An unmanned aircraft that cruises at 20 m/s rolls by its ailerons; this is the starboard one. Datum: x aft of the nose, y from the centreline, in mm.

- It completes a flat-bottomed wing section. Trailing edge: x 513 at y 465, 483 at y 780, 479 at y 826. Depth at the hinge line: 16 at the inner end, 11.4 at the outer.
- Hinge line, on the upper skin: x 459, y 466 to x 447, y 825. The hinge is glass-fibre tape, 16 × 0.1, centred on the line, with 2 mm left free to bend. The wing's rear face stands 1 mm ahead of the line, square to the upper skin.
- Travel: 22° up, 28° down.
- Control horn under the lower skin at x 477, y 521: base 16 × 14. Its backplate, 16 × 11.6, lies on the upper skin, with two Ø3.8 posts 7.6 apart between them.
- The control rod pulls with up to 18 N, at full travel down, and pushes with up to 16.5 N, at full travel up.
- 3,000 a year, flown outdoors.

With the hinge on the upper skin, the lower front edge swings toward the wing as the aileron goes down. The front face therefore slopes back at 33° from the wing's rear face, which leaves 5° between them at the full 28°.

The body is solid bead foam, steam-fused in a mould. It tapers from 16 mm at the inner hinge end to a 3.4 mm trailing edge, because a feather edge would neither fill nor survive handling.

The foam starts 1 mm behind the hinge line, half of the tape's free width. A shallow seat along the upper edge takes the tape, with 7 mm of its width bonded to the aileron.

Foam holds no screw against the rod's 18 N, so horn and backplate clamp it between them. Their seats are 0.4 and 0.5 mm deep and leave 0.2 to 0.3 mm round the plates. Two 4 mm holes pass the posts.

The part in build123d (millimetres):

```python
"""Right aileron."""

import math
from bisect import bisect
from functools import cache
from build123d import *

EDGE = 3.4  # trailing edges: foam fills no thinner wall
WING = (
    (103, 244, 533, 132, 34), (176, 244, 533, 132, 34), (344, 244, 521, 132, 33), (465, 248, 513, 135.5, 31.5),
    (780, 260, 483, 145, 28), (826, 267, 479, 146.5, 27), (860, 275, 476, 148, 26), (900, 291, 473, 151, 24),
    (940, 319, 471, 156, 20), (960, 346, 471, 161, 16), (975, 384, 470, 166, 11), (980, 422, 467, 170, 7))
HORN_BASE = (16, 14, 1.5)
HORN_SCREW = 3.8
HORN_WEDGE = 11.5
DIHEDRAL = 1.7
AILERON_HINGE, AILERON_HORN = ((459, 466), (447, 825)), (477, 521)
HINGE_GAP, HINGE_BEVEL, END_GAP, TAPE = 1, 33, 1.5, (16, 0.1)  # 2 of the tape bend: 1.2% of strain and 0.05 N m at full throw


def slope(degrees):
    return math.tan(math.radians(degrees))


def block(x, y, z):
    """A box between three pairs of limits."""
    return Solid.make_box(x[1] - x[0], y[1] - y[0], z[1] - z[0], Plane((x[0], y[0], z[0])))


def about(half, middle=0):
    return (middle - half, middle + half)


def rod(start, end, d, draft=0):
    """A cylinder, or a cone that narrows from its start by the draft."""
    way = Vector(end) - Vector(start)
    plane = Plane(start, z_dir=way)
    if draft:
        return Solid.make_cone(d / 2, d / 2 - way.length * slope(draft), way.length, plane)
    return Solid.make_cylinder(d / 2, way.length, plane)


def outline(corners, grow=0):
    """A face through corners (u, v) or (u, v, radius)."""
    if sum(a[0] * b[1] - a[1] * b[0] for a, b in zip(corners, [*corners[1:], corners[0]])) < 0:
        corners = corners[::-1]
    points, turns = [Vector(c[0], c[1]) for c in corners], []
    for k, corner in enumerate(corners):
        here, radius = points[k], corner[2] if len(corner) > 2 else 0
        back, on = (points[k - 1] - here).normalized(), (points[(k + 1) % len(points)] - here).normalized()
        half = math.acos(max(-1, back.dot(on))) / 2
        crown = here + (back + on).normalized() * (radius / math.sin(half) - radius) if radius else None
        turns.append((here + back * (radius / math.tan(half)), crown, here + on * (radius / math.tan(half))))
    edges = []
    for (start, crown, end), following in zip(turns, turns[1:] + turns[:1]):
        if crown is not None:
            edges.append(Edge.make_three_point_arc(start, crown, end))
        if (following[0] - end).length > 1e-6:
            edges.append(Edge.make_line(end, following[0]))
    face = Face(Wire(edges).offset_2d(grow) if grow else Wire(edges))
    return face if face.normal_at().Z > 0 else -face


def prism(face, axis, start, end, draft=0):
    """The face drawn along an axis, narrowing by the draft. Its u, v are y, z for "X"; x, z for "Y"; x, y for "Z"."""
    plane = {"X": Plane.YZ.offset(start), "Y": Plane.XZ.offset(-start), "Z": Plane.XY.offset(start)}[axis]
    length = (start - end) if axis == "Y" else (end - start)
    way = Vector(0, 0, abs(length))
    solid = Solid.extrude_taper(face, way, draft) if draft else Solid.extrude(face, way)
    return plane.location * (solid if length > 0 else solid.mirror(Plane.XY))


@cache
def even(rows, count):
    """Rows at even steps, on curves that pass through the given ones and never overshoot them."""
    steps = [math.hypot(b[0] - a[0], max(abs(v - u) for u, v in zip(a[1:4], b[1:4]))) for a, b in zip(rows, rows[1:])]
    rates = [[(v - u) / h for u, v in zip(a, b)] for a, b, h in zip(rows, rows[1:], steps)]
    slopes = [rates[0], *([2 * p * q / (p + q) if p * q > 0 else 0 for p, q in zip(a, b)] for a, b in zip(rates, rates[1:])), rates[-1]]
    out = []
    for i in range(count):
        s, k = i * sum(steps) / (count - 1), 0
        while k < len(steps) - 1 and s > steps[k]:
            s, k = s - steps[k], k + 1
        t, h = s / steps[k], steps[k]
        out.append([(1 + 2 * t) * (1 - t) ** 2 * a + t * (1 - t) ** 2 * h * p + t * t * (3 - 2 * t) * b + t * t * (t - 1) * h * q
                    for a, b, p, q in zip(rows[k], rows[k + 1], slopes[k], slopes[k + 1])])
    return out


def row_at(rows, station):
    fine = even(rows, 400)
    k = min(max(bisect([r[0] for r in fine], station), 1), len(fine) - 1)
    share = (station - fine[k - 1][0]) / (fine[k][0] - fine[k - 1][0])
    return [a + (b - a) * share for a, b in zip(fine[k - 1], fine[k])]


def clark(u, thick, edge):
    """Height of the flat-bottomed wing section at u squared of the chord; u is negative on the underside."""
    if u < 0:
        return thick * 0.298 * max(1 + u / 0.548, 0) ** 2.5
    return thick * (1 - u * u) * (0.298 + u * (2.16 - 0.68 * (1 - u) ** 2.5)) + edge * u ** 6


FOIL_STEPS = (-1, -0.87, -0.73, -0.59, -0.46, -0.34, -0.23, -0.14, -0.065, 0, 0.065, 0.14, 0.23, 0.34, 0.46, 0.59, 0.73, 0.87, 1)


def foil_points(shape, lead, trail, base, thick, grow=0, end=None, edge=EDGE):
    """Points (x, z) round an aerofoil that is grown all round, and cut off square at end."""
    def at(u):
        return Vector(lead + (trail - lead) * u * u, base + shape(u, thick, edge))
    last = 1 if end is None else math.sqrt((end - lead) / (trail - lead))
    points = []
    for step in FOIL_STEPS:
        way = (at(min(step * last + 1e-4, 1)) - at(max(step * last - 1e-4, -1))).normalized()
        point = at(step * last) + Vector(-way.Y, way.X) * grow
        points.append((at(last).X + grow if abs(step) == 1 else point.X, point.Y))
    return points


def foil_wire(points, stations):
    """The closed section through points (x, z), each at its span station."""
    stations = stations if isinstance(stations, list) else [stations] * len(points)
    spots = [Vector(x, y, z) for (x, z), y in zip(points, stations)]
    return Wire([Edge.make_spline(spots, parameters=list(FOIL_STEPS)), Edge.make_line(spots[-1], spots[0])])


@cache
def foil_body(shape, rows, count):
    return Solid.make_loft([foil_wire(foil_points(shape, *row[1:]), row[0]) for row in even(rows, count)])


def foil_height(shape, rows, x, y, side):
    """Height of the upper (1) or lower (-1) skin."""
    _, lead, trail, base, thick = row_at(rows, y)
    return base + shape(side * math.sqrt((x - lead) / (trail - lead)), thick, EDGE)


def hinge_place(shape, rows, ends, side):
    """A hinge on the upper (1) or lower (-1) skin: y along it, x aft along the skin, z out of the skin; and its length."""
    start, end = (Vector(x, y, foil_height(shape, rows, x, y, side) - side * 0.6) for x, y in ends)
    x, y, _ = (start + end) / 2
    aft = Vector(2, 0, foil_height(shape, rows, x + 1, y, side) - foil_height(shape, rows, x - 1, y, side))
    out = aft.cross(end - start)
    return Plane(start, x_dir=(end - start).cross(out), z_dir=out).location, (end - start).length


def horn_depth(shape, rows, x, y):
    """From the horn's seat to the backplate's."""
    return foil_height(shape, rows, x, y, 1) - foil_height(shape, rows, x, y, -1) - 0.9


AILERON, AILERON_LENGTH = hinge_place(clark, WING, AILERON_HINGE, 1)
WING_HORN = Pos(*AILERON_HORN, foil_height(clark, WING, *AILERON_HORN, -1) + 0.4) * Rot(180 + DIHEDRAL, 0, 0)
WING_BACKPLATE = WING_HORN * Pos(0, 0, -horn_depth(clark, WING, *AILERON_HORN))


def tape_seat(length):
    return block(about(TAPE[0] / 2 + 0.2), (-END_GAP / 2, length + END_GAP / 2), (0, 10))


def surface_blank(length):
    """The control surface's share of the skin, bevelled so that it can swing away from the tape."""
    return prism(outline([(HINGE_GAP, 30), (HINGE_GAP, -1), (HINGE_GAP + 30 * slope(HINGE_BEVEL), -31), (110, -31), (110, 30)]), "Y", 0, length)


def horn_seats(horn, backplate):
    long, wide, _ = HORN_BASE
    return [horn * block(about(long / 2 + 0.2), about(wide / 2 + 0.2), (0, 5)),
            backplate * Rot(0, -HORN_WEDGE, 0) * block(about(long / 2 + 0.3), about(wide / 2 - 1), (-5, 0)),
            *(horn * rod((0, y, 1), (0, y, -20), 4) for y in about(HORN_SCREW))]


@cache
def make_right_aileron():
    with BuildPart() as aileron:
        add(foil_body(clark, WING, 40))
        add(AILERON * surface_blank(AILERON_LENGTH), mode=Mode.INTERSECT)
        add([AILERON * tape_seat(AILERON_LENGTH), *horn_seats(WING_HORN, WING_BACKPLATE)], mode=Mode.SUBTRACT)
    return aileron.part


result = make_right_aileron()
```
